Three fixed fork sensors tell a linear axis where its carriage is, and they need something on the carriage to break their beams. All heights are from the axis's underside, and distances out from the carriage's side face. That face reaches down to height 58 and has two M3 threads at height 75, 14 mm apart along the travel. The forks' slots are 5 mm wide, centred 13 mm out, and open upward from height 26 to 35. The sensor brackets' upright legs and their screw heads stand up to 5 mm out from the body's side below the carriage, as high as 40; the brackets' feet reach 23 mm out under the forks, at height 17 to 20. The carriage passes at up to 2 m/s in a dry hall; 500 a year.

The beam lies 13 mm out from the threads and some 45 mm below them, with brackets between. A strip bent to a Z reaches it in one piece. I laser-cut it from 2 mm DC01, bend it and zinc plate it.

The upper leg lies flat on the carriage from height 66 to 81 and takes both screws, so the flag can't turn. The step goes outward at 62, well above the brackets. The blade then drops to height 28, 7 mm into the slots and 2 mm off their floor. It has 1.5 mm of air on each side and passes 7 mm outside the bracket screws.

The blade is 24 mm long, so it covers a beam for 24 / 2000 = 12 ms even at full speed. The inner bend radius equals the sheet's thickness.

The model, in build123d:

```python
"""Flag. X runs along the travel from the flag's middle, Y outward from the axis's middle, and Z up from its underside; the carriage's side face lies at y = 85."""

from build123d import *

CLEAR = {3: 3.4, 4: 4.5, 5: 5.5, 6: 6.6}
WIDTH = 170
SIDE_Y = WIDTH / 2
SENSOR_Y = 98
FLAG_L = 24
FLAG_T = 2
FLAG_Z = (28, 81)
FLAG_STEP_Z = 62
FLAG_SCREW_Z = 75
FLAG_HOLES = 14


def outline(corners):
    """A face through corners (u, v) or (u, v, radius)."""
    with BuildSketch() as sketch:
        with BuildLine():
            Polyline(*[c[:2] for c in corners], close=True)
        make_face()
        for u, v, radius in (c for c in corners if len(c) == 3):
            fillet(sketch.vertices().sort_by_distance((u, v, 0))[0], radius)
    return sketch.sketch


def facing(normal, points):
    """Places on a face whose outward normal is given."""
    return [Plane(origin=p, z_dir=normal).location for p in points]


t, blade = FLAG_T, SENSOR_Y - FLAG_T / 2
section = [(SIDE_Y, FLAG_Z[1]), (SIDE_Y, FLAG_STEP_Z, 2 * t), (blade, FLAG_STEP_Z, t), (blade, FLAG_Z[0]),
           (blade + t, FLAG_Z[0]), (blade + t, FLAG_STEP_Z + t, 2 * t), (SIDE_Y + t, FLAG_STEP_Z + t, t), (SIDE_Y + t, FLAG_Z[1])]
with BuildPart() as part:
    extrude(Plane.YZ * outline(section), FLAG_L / 2, both=True)
    with Locations(facing((0, 1, 0), [(s * FLAG_HOLES / 2, SIDE_Y + t, FLAG_SCREW_Z) for s in (-1, 1)])):
        Hole(CLEAR[3] / 2, t)

result = part.part
```
